Each track's front idler wheel sits in a sliding fork that a ram pushes forward. Please design the arm that links one end of the idler's shaft to the fork's cross plate. One design should serve both sides of both tracks: four a machine, 600 a year.

Take the idler's axis as datum, x rearward. The shaft's end face bears on the arm's flat side, held by an M10 bolt. The cross plate lies from x = 124 to 140, is 52 mm high, and butts against the same side of the arm. A guide shoe, welded to the plate's front face, lies beside the arm from x = 44 to 124; it is 96 mm high and clears the arm's flat side by 0.5 mm. The arm runs in a slot 60 mm high, centred on the axis, in a rail that is 7.9 mm thick on one side of the track and 15.9 on the other. With the idler forward the slot ends at x = 182, and the fork recoils 28 mm.

When a stone jams the belt, the idler is pushed back with 26 kN, shared by two arms. Mud gets everywhere.

The arm is a strut that also slides, so a plain flat bar does it: S355, laser-cut, 178 mm long and 59.4 high. In the 60 mm slot that leaves 0.6 mm of play, enough to slide and little enough to guide the wheel. Plate of 7.94 mm lies flush in the thinner rail.

Half the recoil force is 13 kN. Across the 11 mm bolt hole, the weakest section, it makes 34 MPa, and about 100 more in bending, because it enters at one face. Strength is not the limit; the slot and the rail set the size.

The bar runs 14 mm past the cross plate, which gives room for a weld on the plate's rear face. The front corner must stay free of weld, because the guide shoe fills it. A fillet with a throat of 5 mm along the 52 mm of the rear face carries the 13 kN at 50 MPa, so one side is enough. Its end at x = 154 reaches the slot's end just as the 28 mm of recoil are used up. In front it ends 24 mm beyond the axis. Corners of 6 mm keep it from digging in. It has no left or right.

CAD program (CadQuery, mm):

```python
"""Fork arm."""

import cadquery as cq

T8 = 7.94
T16 = 15.88
CLEAR = {3: 3.4, 4: 4.5, 5: 5.5, 6: 6.6, 8: 9, 10: 11, 12: 13.5, 16: 17.5}
BELT_PITCH = 72
BELT_LINKS = 34
SPROCKET_TEETH = 11
SPROCKET_X = 398
IDLER_X = SPROCKET_X - BELT_PITCH * (BELT_LINKS - SPROCKET_TEETH) / 2
YOKE_X = -306
FORK_HEIGHT = 60

x0, x1 = -24, YOKE_X + T16 + 14 - IDLER_X

result = (
    cq.Workplane("XY", origin=(x0, 0, 0))
    .box(x1 - x0, FORK_HEIGHT - 2 * 0.3, T8, centered=(False, True, False))
    .edges("|Z")
    .fillet(6)
    .faces(">Z")
    .workplane(origin=(0, 0, 0))
    .hole(CLEAR[10])
)
```
